Design a swinging jaw for a sheet gripper. Datum is its pivot, a 5 mm hardened pin; x points to the tip, z up. The sheet lies 14 below.

- Side plates stand 21 apart.
- A 5 mm drive pin on the -y side, from 3.4 to 13.6 off the middle plane, runs straight at z = -10.5 from x = -16.8 to 9.5. When the pads first touch 1 mm sheet it stands at -11.7. Its block fills 3.4 either side of the middle.
- The toothed pad, 11 x 20.7, is centred at x = 37, with its back at -7.5 on two 0.61 shims. It has a 7 mm key and an M4 thread.
- A sensor hangs below at x = 24.4, z = -4, on two M3 screws 10 apart.

Pulling the pin back must clamp with up to 360 N and stay clamped without pull, in moly grease. Pushing must open 75 degrees or more. The opposite jaw is the same blank turned over. 1,200 a year, plus as many opposite.

Clamping, locking and wide opening all come from one slot, 5.2 wide, in a lobe on the pin's side. Its shut end is a wedge of 3.5 degrees, 8.3 long. Tan 3.5° is 0.061, below the 0.07 I expect in moly grease, so it should hold without pull; that needs a test. An arc of radius 15 and a straight tail follow. The pin passes under the pivot, returns along the slot and opens the jaw to about 85 degrees.

The lobe starts 3.6 from the middle, clear of the drive block. The other side is cut back to 2.8, so the opposite lobe passes by 0.8.

With 2,400 blanks a year I cast it in 42CrMo4; milling from solid would waste two thirds of the steel. It is hardened, and the wedge and pivot bores are ground afterwards.

The pad's seat has a key groove open at the nose, with its screw sunk from above. A spare pivot bore sits 6.3 ahead and 2.5 up.

CAD program (FreeCAD, mm):

```python
"""Upper jaw. The same casting, tapped for the sensor."""

import math

import FreeCAD as App
import Part
from FreeCAD import Vector

LEAD_IN = 0.3
DRILL_POINT = 140
M3 = (3, 0.5, 2.5, 3.4)
M4 = (4, 0.7, 3.3, 4.5)
BLOCK = 41
HEAD_BORE = 7.4
PIN_D = 5
PIN_RUN = 0.03
PIN_OFFSET = 3.5
PIVOT_X, PIVOT_Z = 22, 14
SPARE_X, SPARE_Z = 6.3, 2.5  # second pivot, from the first: on it, with the pin's stroke 1.5 shorter, a jaw opens half as far
JAW_W, LOBE_FROM, JAW_FILLET = 20.7, 3.6, 0.76
JAW_TOP, JAW_REACH, NOSE = BLOCK / 2 - PIVOT_Z, 42.5, 9
KNUCKLE_R, HEEL_X, THROAT_R = 4, -3, 3.5
LOBE_R, BELLY_X, BELLY_R, LOBE_ROOT_R = 4.6, -1.6, 18, 4
WEB_FROM, WEB_TO, WEB_R = 2.8, 14.5, 3.2  # relief on the side without a lobe, which the other jaw's lobe passes by 0.8
SLOT_W = 5.2
SLOT_BIAS = (SLOT_W - PIN_D) / 2  # all of the slot's play lies on the opening side
PIN_LEVEL = 10.3  # where the drive pin stands when the unloaded pads are parallel, from a point PIVOT_X behind the pivot
LOCK_ANGLE, LOCK_BACK, LOCK_FRONT = 3.5, 5.1, 3.2  # self-locking wedge behind and ahead of that place, ground after hardening
CAM_R, CAM_TURN, CAM_TAIL = 15, 20, 3.8  # the tail is long enough for either pivot
JAW_BEVEL, BEVEL_FROM, BEVEL_RUN = 1.5, 15, 6
PAD_SCREW_SEAT = -1
PAD_L, PAD_H = 11, 6
SHEET = 1  # the pads lie flat on this thickness, and on one thicker by each shim that is taken out
SHIM_T = 0.61
SHIMS = 2
KEY_W = 7
KEYWAY_DEPTH = 2.9
KEYWAY_R = 3
KEY_BACK = 1.5  # room for the shims' bridge behind the key
PAD_X, PAD_TIPS = JAW_REACH - PAD_L / 2, SHEET / 2 - PIVOT_Z
PAD_BACK = PAD_TIPS + PAD_H
PAD_SEAT = PAD_BACK + SHIMS * SHIM_T
SENSOR_X = 24.4
SENSOR_SCREW_Y = 5
SENSOR_THREAD, SENSOR_DRILL = 5.2, 6.4


def heading(angle):
    """The direction at an angle in the XZ plane, and its normal to the left."""
    a = math.radians(angle)
    return Vector(math.cos(a), 0, math.sin(a)), Vector(-math.sin(a), 0, math.cos(a))


LOCK_WAY, LOCK_NORMAL = heading(LOCK_ANGLE)
SLOT_LEVEL = Vector(PIN_LEVEL - PIVOT_X, 0, PIN_OFFSET - PIVOT_Z)
SLOT_START, SLOT_KNEE = [SLOT_LEVEL + LOCK_WAY * along - LOCK_NORMAL * SLOT_BIAS for along in (-LOCK_BACK, LOCK_FRONT)]
CAM_CENTRE = SLOT_LEVEL + LOCK_WAY * LOCK_FRONT + LOCK_NORMAL * CAM_R


def line(start, end):
    return Part.LineSegment(start, end).toShape()


def arc(start, end, centre):
    """The shorter arc about a centre."""
    middle = centre + ((start + end) * 0.5 - centre).normalize() * (start - centre).Length
    return Part.Arc(start, middle, end).toShape()


def polyline(*points):
    """Straight edges through (x, z)."""
    return Part.makePolygon([Vector(x, 0, z) for x, z in points]).Edges


def rounded(points):
    """A polygon in the XZ plane through (x, z) or (x, z, corner radius)."""
    corners = [Vector(p[0], 0, p[1]) for p in points]
    arcs, ends = [], []
    for i, p in enumerate(points):
        corner = corners[i]
        if len(p) == 2:
            arcs.append(None)
            ends.append((corner, corner))
            continue
        back = (corners[i - 1] - corner).normalize()
        ahead = (corners[(i + 1) % len(corners)] - corner).normalize()
        half = back.getAngle(ahead) / 2
        run = p[2] / math.tan(half)
        start, end = corner + back * run, corner + ahead * run
        centre = corner + (back + ahead).normalize() * (p[2] / math.sin(half))
        arcs.append(arc(start, end, centre))
        ends.append((start, end))
    edges = []
    for i in range(len(points)):
        if arcs[i]:
            edges.append(arcs[i])
        edges.append(line(ends[i][1], ends[(i + 1) % len(points)][0]))
    return Part.Face(Part.Wire(edges))


def blind_hole(d, depth, drill_d, drill_depth, origin, way, point=DRILL_POINT, lead_in=LEAD_IN):
    """A tapped or reamed hole from origin along way, with its lead-in and the drilled end under it."""
    tip = drill_d / 2 * math.tan(math.radians(90 - point / 2))
    return Part.makeCylinder(d / 2, depth, origin, way).multiFuse([
        Part.makeCone(d / 2 + lead_in, d / 2, lead_in, origin, way),
        Part.makeCylinder(drill_d / 2, drill_depth, origin, way),
        Part.makeCone(drill_d / 2, 0, tip, origin + way * drill_depth, way),
    ])


def through_hole(d, length, origin, way, top=LEAD_IN):
    """A hole from origin along way, chamfered at its first mouth."""
    return Part.makeCylinder(d / 2, length, origin, way).fuse(Part.makeCone(d / 2 + top, d / 2, top, origin, way))


def knuckle():
    """The arc round the pivot."""
    return arc(Vector(-KNUCKLE_R, 0, 0), Vector(0, 0, -KNUCKLE_R), Vector(0, 0, 0))


def arm_outline():
    """The jaw's arm from the knuckle round the pivot to the nose."""
    pad_back = JAW_REACH - PAD_L
    throat = pad_back - math.sqrt(THROAT_R**2 - (THROAT_R + KNUCKLE_R + PAD_SEAT) ** 2)
    edges = polyline((pad_back, PAD_SEAT), (JAW_REACH, PAD_SEAT), (JAW_REACH, JAW_TOP - NOSE), (JAW_REACH - NOSE, JAW_TOP), (HEEL_X, JAW_TOP), (-KNUCKLE_R, 0))
    edges.append(knuckle())
    edges.append(line(Vector(0, 0, -KNUCKLE_R), Vector(throat, 0, -KNUCKLE_R)))
    edges.append(arc(Vector(throat, 0, -KNUCKLE_R), Vector(pad_back, 0, PAD_SEAT), Vector(throat, 0, -KNUCKLE_R - THROAT_R)))
    return Part.Face(Part.Wire(edges))


def lobe_outline():
    """The thin lobe that holds the cam slot; it rises into the arm at 45 degrees."""
    bottom = SLOT_START.z - LOBE_R
    reach = SLOT_START - Vector(HEEL_X, 0, JAW_TOP)
    back = math.atan2(reach.z, reach.x) - math.asin(LOBE_R / reach.Length)
    tail, root = HEEL_X + (bottom - JAW_TOP) / math.tan(back), BELLY_X - KNUCKLE_R - bottom
    return rounded([(HEEL_X, JAW_TOP), (tail, bottom, LOBE_R), (BELLY_X, bottom, BELLY_R), (root, -KNUCKLE_R, LOBE_ROOT_R), (WEB_TO, -KNUCKLE_R), (WEB_TO, JAW_TOP)])


def lobe_relief():
    """What is taken off beside the lobe, to let the drive block and the other jaw's lobe pass."""
    edges = [knuckle()]
    edges += polyline((0, -KNUCKLE_R), (WEB_TO, -KNUCKLE_R), (WEB_TO, -BLOCK), (-BLOCK, -BLOCK), (-BLOCK, 2 * JAW_TOP), (2 * HEEL_X + KNUCKLE_R, 2 * JAW_TOP), (-KNUCKLE_R, 0))
    return Part.Face(Part.Wire(edges))


def web_relief():
    """What is taken off the side without a lobe, which ends round the spare pivot hole."""
    under, over = SPARE_Z - KNUCKLE_R, SPARE_Z + KNUCKLE_R
    edges = polyline((SPARE_X, over), (SPARE_X, BLOCK), (-BLOCK, BLOCK), (-BLOCK, -BLOCK), (WEB_TO, -BLOCK), (WEB_TO, under - WEB_R))
    edges.append(arc(Vector(WEB_TO, 0, under - WEB_R), Vector(WEB_TO - WEB_R, 0, under), Vector(WEB_TO - WEB_R, 0, under - WEB_R)))
    edges.append(line(Vector(WEB_TO - WEB_R, 0, under), Vector(SPARE_X, 0, under)))
    edges.append(Part.Arc(Vector(SPARE_X, 0, under), Vector(SPARE_X - KNUCKLE_R, 0, SPARE_Z), Vector(SPARE_X, 0, over)).toShape())
    return Part.Face(Part.Wire(edges))


def relief(outline, floor):
    """The room of a relief from y = floor to the jaw's plain side, with a radius at its foot."""
    room = outline.translated(Vector(0, floor, 0)).extrude(Vector(0, JAW_W, 0))
    return room.makeFillet(JAW_FILLET, [e for e in room.Edges if abs(e.CenterOfMass.y - floor) < 0.01])


def slot_outline(width):
    half = width / 2
    way, normal = heading(CAM_TURN)
    cam_end = CAM_CENTRE - normal * (CAM_R + SLOT_BIAS)
    tail = cam_end + way * CAM_TAIL
    lock_side, cam_side = LOCK_NORMAL * half, normal * half
    return Part.Face(Part.Wire([
        line(SLOT_START - lock_side, SLOT_KNEE - lock_side),
        arc(SLOT_KNEE - lock_side, cam_end - cam_side, CAM_CENTRE),
        line(cam_end - cam_side, tail - cam_side),
        Part.Arc(tail - cam_side, tail + way * half, tail + cam_side).toShape(),
        line(tail + cam_side, cam_end + cam_side),
        arc(cam_end + cam_side, SLOT_KNEE + lock_side, CAM_CENTRE),
        line(SLOT_KNEE + lock_side, SLOT_START + lock_side),
        Part.Arc(SLOT_START + lock_side, SLOT_START - LOCK_WAY * half, SLOT_START - lock_side).toShape(),
    ]))


def jaw_blank():
    """The jaw as it is cast."""
    arm, lobe = [outline.translated(Vector(0, -JAW_W / 2, 0)).extrude(Vector(0, JAW_W, 0)) for outline in (arm_outline(), lobe_outline())]
    blank = arm.fuse(lobe).removeSplitter()
    blank = blank.cut(relief(lobe_relief(), -LOBE_FROM)).removeSplitter()
    return blank.cut(relief(web_relief(), WEB_FROM)).removeSplitter()


def keyway():
    """The groove for the pad's key: open at the nose, and round at its rear end."""
    rear = JAW_REACH - PAD_L + KEY_BACK - KEYWAY_R
    groove = Part.makeBox(JAW_REACH + KEY_W - rear, KEY_W, KEYWAY_DEPTH, Vector(rear, -KEY_W / 2, PAD_SEAT))
    corners = [e for e in groove.Edges if e.BoundBox.ZLength > KEYWAY_DEPTH / 2 and e.CenterOfMass.x < rear + 0.01]
    return groove.makeFillet(KEYWAY_R, corners)


def make_lower_jaw():
    """About its pivot, with its outer face up; it is fitted turned over, its pivot 14 below the sheet."""
    jaw = jaw_blank()
    jaw = jaw.cut(slot_outline(SLOT_W).extrude(Vector(0, -JAW_W / 2, 0)))
    for x, z in ((0, 0), (SPARE_X, SPARE_Z)):
        jaw = jaw.cut(through_hole(PIN_D + PIN_RUN, JAW_W, Vector(x, -JAW_W / 2, z), Vector(0, 1, 0)))
    # Pad seat with its key groove, and the screw from the outer face
    jaw = jaw.cut(keyway())
    jaw = jaw.cut(Part.makeCylinder(M4[3] / 2, JAW_TOP - PAD_SEAT, Vector(PAD_X, 0, PAD_SEAT)))
    jaw = jaw.cut(Part.makeCylinder(HEAD_BORE / 2, JAW_TOP - PAD_SCREW_SEAT, Vector(PAD_X, 0, PAD_SCREW_SEAT)))
    # Bevels along the outer edges, which run out before the side plates
    for side in (1, -1):
        sections = []
        for x, cut in ((BEVEL_FROM - BEVEL_RUN / 3, -JAW_BEVEL / 3), (BEVEL_FROM + BEVEL_RUN, JAW_BEVEL), (JAW_REACH, JAW_BEVEL)):
            first = Vector(x, side * (JAW_W / 2 - cut - 1), JAW_TOP + 1)
            sections.append(Part.makePolygon([first, Vector(x, side * (JAW_W / 2 + 1), JAW_TOP + 1), Vector(x, side * (JAW_W / 2 + 1), JAW_TOP - cut - 1), first]))
        jaw = jaw.cut(Part.makeLoft(sections, True, True))
    return jaw.removeSplitter()


jaw = make_lower_jaw()
for side in (1, -1):
    jaw = jaw.cut(blind_hole(M3[0], SENSOR_THREAD, M3[2], SENSOR_DRILL, Vector(SENSOR_X, side * SENSOR_SCREW_Y, -KNUCKLE_R), Vector(0, 0, 1)))

result = jaw.removeSplitter()
Part.show(result)
```
